- Last link of a robot arm: it joins the wrist's output to a force sensor that carries the tool.
- Datum: centre of the tool's mounting face, z toward the wrist.
- Wrist flange: Ø67.9 spigot, 8.5 long, entering from z 52.1; eight radial M3 at half depth.
- Sensor: Ø56, top face at z 18; six M3 on Ø36, four M3 on Ø46 that also carry a Ø56 circuit board, a Ø3 dowel at (23, 0), a lead at (0, −20).
- Below the sensor: a Ø63 tool flange, z 0 to 9. It must touch nothing but the sensor.
- An M8 × 1 panel connector faces +y at z 36.
- Load: 5 kg payload, 28 N m peak.
- 50 a year.

A cup open at both ends with a floor between suits the lathe. It is turned from 6061 and drilled.

The floor is 3 mm thick, at z 18 to 21. Below it a recess 2 mm deep centres the Ø56 sensor, and the reamed dowel hole fixes its angle. Six screws pass down through the floor. The board stands above it in a Ø62 room, and the sensor's lead comes up through a Ø8 hole.

The skirt runs down to z 6.5 and overlaps the tool flange by 2.5 mm, to shield the sensor's edge. Its Ø64 bore stands 0.5 mm clear of the flange all round, so no force bypasses the sensor.

The outside is Ø76. That leaves 4 mm round the wrist socket for the countersunk screws, and 7 mm at the connector for its M8 × 1 thread.

The model, in CadQuery:

```python
"""Tool housing."""

from math import cos, radians, sin

import cadquery as cq

WRIST_3 = 99.6
BAND_T = 1
SEAM_GAP = 1
SCREW_SINK = 0.3
SMALL_R = 39
SMALL_END = -46.5
SPIGOT = 34
SOCKET = 8.5
RING_M = 3
RING_N = 8
HOLLOW = 31
TOOL_H = WRIST_3 + SMALL_END - SEAM_GAP
TOOL_R = 31.5
TOOL_T = 9
SENSOR_R = 28
SENSOR_T = 9
SENSOR_PCR = 23
TOOL_WEB = 3
SENSOR_SCREW_PCR = 18
SENSOR_PIN = 3
TOOL_SOCKET_Z = 36
M3_CLEAR = 3.4
SUNK_HEAD = 2.24  # ISO 10642


def polar(r, angle, z=0):
    return (r * cos(radians(angle)), r * sin(radians(angle)), z)


SENSOR_TOP = TOOL_T + SENSOR_T
TOOL_FLOOR = SENSOR_TOP + TOOL_WEB
SENSOR_LEAD = (0, -20)
OUTER_R = SMALL_R - BAND_T

# Section of (radius, z), turned about z
TOOL_HOUSING_SECTION = [
    (TOOL_R + 0.5, 6.5),
    (OUTER_R - 2, 6.5),
    (OUTER_R, 6.5 + 2),
    (OUTER_R, TOOL_H),
    (SPIGOT + 0.5, TOOL_H),
    (SPIGOT, TOOL_H - 0.5),
    (SPIGOT, TOOL_H - SOCKET),
    (HOLLOW, TOOL_H - SOCKET),
    (HOLLOW, TOOL_FLOOR),
    (8, TOOL_FLOOR),
    (8, SENSOR_TOP),
    (SENSOR_R, SENSOR_TOP),
    (SENSOR_R, SENSOR_TOP - 2 + 0.5),
    (SENSOR_R + 0.5, SENSOR_TOP - 2),
    (TOOL_R + 0.5, SENSOR_TOP - 2),
]
body = cq.Workplane("XZ").polyline(TOOL_HOUSING_SECTION).close().revolve(360, (0, 0), (0, 1))

# Holes through the web: screws, sensor lead and reamed pin hole
web = cq.Workplane("XY", origin=(0, 0, SENSOR_TOP))
body = (
    body
    .cut(web.polarArray(SENSOR_PCR, 45, 360, 4).circle(M3_CLEAR / 2).extrude(TOOL_WEB))
    .cut(web.polarArray(SENSOR_SCREW_PCR, 0, 360, 6).circle(M3_CLEAR / 2).extrude(TOOL_WEB))
    .cut(web.pushPoints([SENSOR_LEAD]).circle(8 / 2).extrude(TOOL_WEB))
    .cut(web.pushPoints([(SENSOR_PCR, 0)]).circle(SENSOR_PIN / 2).extrude(TOOL_WEB))
)

# M8 x 1 socket thread through the wall
body = body.cut(cq.Workplane("XZ", origin=(0, OUTER_R, TOOL_SOCKET_Z)).circle(8 / 2).extrude(8))

# Countersunk ring screws at the seam, placed to 0.001 mm
screw_r = M3_CLEAR / 2
head_r = (SUNK_HEAD * RING_M + 2 * SCREW_SINK) / 2
screw_depth = OUTER_R - SPIGOT + 1
SCREW_SECTION = [(0, 0), (head_r, 0), (screw_r, head_r - screw_r), (screw_r, screw_depth), (0, screw_depth)]
for k in range(RING_N):
    angle = (k + 0.5) * 360 / RING_N
    seat = tuple(round(v, 3) for v in polar(OUTER_R, angle, TOOL_H - SOCKET / 2))
    # Local y points inward, along the screw
    plane = cq.Plane(origin=seat, xDir=(0, 0, 1), normal=polar(1, angle - 90))
    screw = cq.Workplane(plane).polyline(SCREW_SECTION).close().revolve(360, (0, 0), (0, 1))
    body = body.cut(screw)

result = body
```
